The arm that carries the full reel on a tape packing machine has two open slots, and this part closes them from behind so that no finger reaches the round belt, which runs 7.5 mm behind the arm's back face. Measured along the arm from the reel's axis, the slots run from 41 to 139 mm and from 157 to 255 mm, 17 mm high about the axis line, and M4 threads for the belt cover's hexagon pillars lie on that line at 148 and 268 mm; a clutch washer of 15 mm radius turns close to the arm round the axis, the recesses of the arm's fixing screws begin at 285 mm, and the cover leaves 45.6 mm of height inside. A finger may push with 10 N through a slot, and 100 pieces are needed a year.

A flat plate is enough, because the arm backs it all round the slots and the cover's pillars can clamp it without screws of its own. It has two 4.5 mm holes for their M4 studs.

It runs from 24 to 284 mm. That covers both slots, stays 9 mm clear of the clutch washer and leaves the arm's screws free. Its height of 44 mm overlaps the slots by 13.5 mm above and below and still fits inside the cover.

A finger at the far end of the first slot pushes 107 mm from the nearest pillar. With 1.21 mm steel that end gives about 10 x 107³ / (3 x 210,000 x 6.5) = 3 mm, and the belt is 6.3 mm away. At 0.8 mm it would give some 10 mm and touch the belt.

DC01 is cheap and stiff, and powder coating keeps it from rusting. Laser cutting makes the whole piece, corners rounded to 3 mm, without a tool.

CAD program (FreeCAD, mm):

```python
"""Belt shield."""

import FreeCAD as App
import Part
from FreeCAD import Vector

BACK = Vector(0, 1, 0)


def span(middle, width):
    return middle - width / 2, middle + width / 2


THIN = 1.21
CLEARANCE = {3: 3.4, 4: 4.5, 5: 5.5, 6: 6.6, 8: 9}
WALL_BACK = 106
TAKE_UP = (-286, 915)
ARM_BACK = WALL_BACK + 16
# The box that a piece takes in the machine: from and to along x, y and z. Its lowest corner is the piece's origin.
BELT_SHIELD = ((-262, -2), (ARM_BACK, ARM_BACK + THIN), span(TAKE_UP[1], 44))  # closes the arm's slots
BELT_PILLARS = [Vector(x, BELT_SHIELD[1][1], TAKE_UP[1]) for x in (-138, -18)]


def block(room, radius):
    """Fills a room, moved to its own origin; the edges along y get the radius."""
    length, width, height = (end - start for start, end in room)
    box = Part.makeBox(length, width, height)
    edges = [e for e in box.Edges if e.BoundBox.XLength < 0.01 and e.BoundBox.ZLength < 0.01]
    return box.makeFillet(radius, edges)


def holes(d, depth, places):
    """Holes that go into the work from places on its face."""
    return [Part.makeCylinder(d / 2, depth + 2, place + BACK, -BACK) for place in places]


corner = Vector(*[ends[0] for ends in BELT_SHIELD])

shield = block(BELT_SHIELD, 3)
shield = shield.cut(holes(CLEARANCE[4], THIN, [place - corner for place in BELT_PILLARS]))

result = shield
Part.show(result)
```
